Housing for a burette's liquid end, 2,000 a year. Heights are from the bottle's rim; the outlet faces −y.

- Valve block: 38 across, shoulder at 49, neck 35; keyways 4 wide, 1.4 deep at ±x, above 45. A 52 mm nut clamps you at 52.
- Screw collar: 52 across, top at 5.5; hold it down, let it turn.
- At 28: union nut, 19.7 across, at −y; plug's nut at −x, reached through a 25 mm capped hole; knob at +x, whose ribs need an 8.2 mm stop on the +y side, out to x 37.5.
- Vent: 7 mm hexagon, +y, at 17.
- Motor head: foot 52.8 to 58 across, lands at 52 on a 52 x 1.5 O-ring; its slot, 6.3 wide at +y, stops turning. The foot's −y half belongs to the head's window: its underside slopes up outward from 53.8 across, by 0.18 mm at 58, and needs a land to match.
- Lock ring: bore 58.4; its ramps of 8 lead press up on you at ±y, height 49.4 mid-ramp, reaching 62.8 across.

Upward thrust is 80 N, 278 N stalled. Steam at 121 °C.

One piece has to clamp, stop, guide and cover, with openings on four sides, so I mould it with side cores. PP bears the steam and the splashes. The skirt is 63 mm across; its wall and the deck that the nut clamps are about 3 mm thick. Two keys, 3.8 mm wide, turn it with the block.

Four ribs inside end 0.3 mm above the collar, which stays captive but free. Two claws at ±y take the thrust: 278 N on two roots of about 20 x 2.7 mm is 2.6 MPa in shear. Their undersides follow the ramps' helix and stand 0.1 mm into it, so the joint closes without play. The O-ring's groove, 1.2 mm deep, squeezes the cord by 0.3 mm. It leaves 1.8 mm of deck, whose bending at stall is to be tested. A tab 6 mm wide fits the head's slot.

The side bores are 25 mm and the spout's is 20.4 mm, which steadies the union nut.

The model, in build123d:

```python
"""Shroud."""

from math import radians, tan
from build123d import *

DRAFT = 1
UP = (Align.CENTER, Align.CENTER, Align.MIN)
TIGHT = 0.1
BODY_R, WALL = 31.5, 2.5
AXIS_Z = 28
SHOULDER_Z = 49
DECK_Z = 52
BLOCK_R = 19
FLANGE_H = 3
NECK_D = 35
KEY_Z, KEY_W, KEY_DEPTH = 45, 4, 1.4  # two keys turn the block with the shroud
VENT_Z = 17
COLLAR_TOP, RIBS, RIB_R, RIB_T = FLANGE_H + WALL, 4, 22, 2  # ribs in the shroud keep the collar down
SKIRT_Z, BOSS_X, BOSS_R, BOSS_BORE, SPOUT_Y, SPOUT_BORE = -5, 32.5, 14.5, 12.5, 36, 10.2
LOCK_R = 34
LOCK_Z = 47.5
LOCK_H = 11
LUG_R = 31
LUG_W = 20
LUG_H = 3.5
FOOT_R = 29
FOOT_IN = 26.4
TAB = (6, 2.5)
CLAWS = (90, 270)
RAMP_LEAD = 8
RAMP_Z = 1.9
GASKET_IN = 26.2
GASKET_OUT = 28
GASKET_DEPTH = 1.2
KNOB_X = 34.5
STOP_W = 8
NOTCH_W, NOTCH_DEPTH = 9, 1.8  # for a nail under the side cap
VENT_HEX = 7
HEAD_H = 245
FOOT_SLOPE = [(FOOT_IN + 0.5, 0), (BODY_R, 0), (BODY_R, 0.4)]  # draft under the window's foot


def outline(points, plane=Plane.XY):
    """A polygon; a third number rounds that corner."""
    with BuildSketch(plane) as sketch:
        Polygon(*[p[:2] for p in points], align=None)
        for x, y, radius in (p for p in points if len(p) == 3):
            fillet(sketch.vertices().sort_by_distance((x, y, 0))[0], radius)
    return sketch.sketch


def revolved(profile):
    """A profile of (radius, height) turned about z."""
    with BuildPart() as body:
        revolve(outline(profile, Plane.XZ), Axis.Z)
    return body.part


def rod(d, start, end, at=(0, 0), draft=0.0):
    """An upright round; with draft it narrows from start to end."""
    r = d / 2
    return Pos(*at) * revolved([(0, start), (r, start), (r - abs(end - start) * tan(radians(draft)), end), (0, end)])


def toward(way, at=(0, 0, AXIS_Z)):
    """Puts a piece's z along a level direction."""
    return Pos(at) * {"-y": Rot(90, 0, 0), "+y": Rot(-90, 0, 0), "+x": Rot(0, 90, 0), "-x": Rot(0, -90, 0)}[way]


def over_ramp(start, end):
    """What lies over the bayonet's helix between two angles; its z is the lock ring's, its +x a claw's middle."""
    with BuildPart() as room:
        with BuildLine():
            Helix(RAMP_LEAD, RAMP_LEAD * (end - start) / 360, LUG_R)
        add(outline([(FOOT_IN, 0), (LOCK_R, 0), (LOCK_R, LOCK_H), (FOOT_IN, LOCK_H)], Plane.XZ))
        sweep(is_frenet=True)
    return Pos(0, 0, RAMP_Z + RAMP_LEAD * start / 360) * Rot(0, 0, start) * room.part


def shroud_room():
    r = BODY_R - 2.8
    return revolved([(0, SKIRT_Z), (r, SKIRT_Z), (r - 0.5, LOCK_Z - 4), (FOOT_IN, LOCK_Z - 1), (FOOT_IN - 0.05, SHOULDER_Z), (0, SHOULDER_Z)])


def gasket_groove():
    return Pos(0, 0, DECK_Z - GASKET_DEPTH) * tube(2 * GASKET_OUT, GASKET_OUT - GASKET_IN, GASKET_DEPTH)


LOCK_BORE = FOOT_R + 0.2


def tube(d, wall, length):
    with BuildPart() as piece:
        Cylinder(d / 2, length, align=UP)
        Cylinder(d / 2 - wall, length, align=UP, mode=Mode.SUBTRACT)
    return piece.part


def slab(y0, y1, z0=-1, z1=HEAD_H + 1):
    return Solid.make_box(100, y1 - y0, z1 - z0, Plane((-50, y0, z0)))


side_boss = revolved([(0, 22), (BOSS_R + 3.5, 22), (BOSS_R, BOSS_X), (0, BOSS_X)])
spout_boss = revolved([(0, 24), (16.5, 24), (SPOUT_BORE + 2.4, SPOUT_Y, 1), (0, SPOUT_Y)])
with BuildPart() as claw:  # the lock ring's ramp wedges under it, and bends it up a little
    with BuildSketch():
        Rectangle(2 * BODY_R, LUG_W)
        Circle(LUG_R, mode=Mode.INTERSECT)
    extrude(amount=DECK_Z - LOCK_Z)
    add(Pos(0, 0, -TIGHT) * over_ramp(-30, 30), mode=Mode.INTERSECT)
with BuildPart() as ribs:
    with BuildSketch(Plane.XY.offset(SHOULDER_Z)):
        with PolarLocations(RIB_R + 4, RIBS, 45):
            Rectangle(8, RIB_T)
    extrude(amount=COLLAR_TOP + 0.3 - SHOULDER_Z, taper=0.55)
with BuildPart() as shroud:
    add(revolved([(0, SKIRT_Z), (BODY_R - 2.2, SKIRT_Z), (BODY_R, SKIRT_Z + 3), (BODY_R, LOCK_Z - 1.5), (FOOT_R, LOCK_Z - 0.5), (FOOT_R, DECK_Z), (0, DECK_Z)]))
    add([toward("+x") * side_boss, toward("-x") * side_boss, toward("-y") * spout_boss])
    fillet([e for e in shroud.edges().filter_by(GeomType.BSPLINE) if e.center().Y < -20], 2.5)
    fillet([e for e in shroud.edges().filter_by(GeomType.BSPLINE) if abs(e.center().X) > 20], 1)
    add([Pos(0, 0, LOCK_Z) * Rot(0, 0, angle) * claw.part for angle in CLAWS])
    with BuildSketch(Plane.XZ.offset(-BODY_R)):  # at release the ring's rear mark stands over this arrow
        with Locations((0, LOCK_Z - 5.5)):
            RegularPolygon(3, 3, rotation=90)
    extrude(amount=0.5, mode=Mode.SUBTRACT)
    with Locations((-BOSS_X, BOSS_R, AXIS_Z)):
        Box(2 * NOTCH_DEPTH, 8, NOTCH_W, mode=Mode.SUBTRACT)
    add(toward("+x") * rod(2 * BOSS_BORE, BOSS_X, 20, draft=0.6), mode=Mode.SUBTRACT)
    add(toward("-x") * rod(2 * BOSS_BORE, BOSS_X, 20), mode=Mode.SUBTRACT)
    add(toward("-y") * rod(2 * SPOUT_BORE, SPOUT_Y, 20, draft=0.6), mode=Mode.SUBTRACT)
    add(toward("+y", (0, 0, VENT_Z)) * rod(VENT_HEX + 2.2, BODY_R, 20, draft=DRAFT), mode=Mode.SUBTRACT)
    with BuildSketch(Plane(toward("+x")).offset(24)):  # the knob's stop
        Circle(BOSS_BORE + 0.1)
        with Locations((0, BOSS_BORE + 1)):
            Rectangle(STOP_W + 0.2, 10.8, mode=Mode.INTERSECT)
            Rectangle(STOP_W - 4, 7, mode=Mode.SUBTRACT)
    extrude(amount=KNOB_X + 3 - 24, taper=0.6)
    with BuildSketch(Plane.XY.offset(DECK_Z)):  # a tab keeps the head from turning
        Circle(LOCK_BORE)
        Circle(GASKET_OUT, mode=Mode.SUBTRACT)
        Rectangle(TAB[0], LUG_R, align=(Align.CENTER, Align.MIN), mode=Mode.INTERSECT)
    extrude(amount=TAB[1])
    add(gasket_groove(), mode=Mode.SUBTRACT)
    add(Pos(0, 0, DECK_Z) * (revolved(FOOT_SLOPE) & tube(2 * FOOT_R, FOOT_R - GASKET_OUT, LUG_H) & slab(-60, -0.5)))  # a land for the window's foot
    add(shroud_room() - ribs.part, mode=Mode.SUBTRACT)
    with BuildSketch(Plane.XY.offset(SHOULDER_Z)):
        with PolarLocations(BLOCK_R - KEY_DEPTH + 2.7, 2):
            Rectangle(5, KEY_W - 0.2)
    extrude(amount=KEY_Z - SHOULDER_Z, taper=0.6)
    add(rod(NECK_D + 0.3, SHOULDER_Z, DECK_Z), mode=Mode.SUBTRACT)

result = shroud.part
```
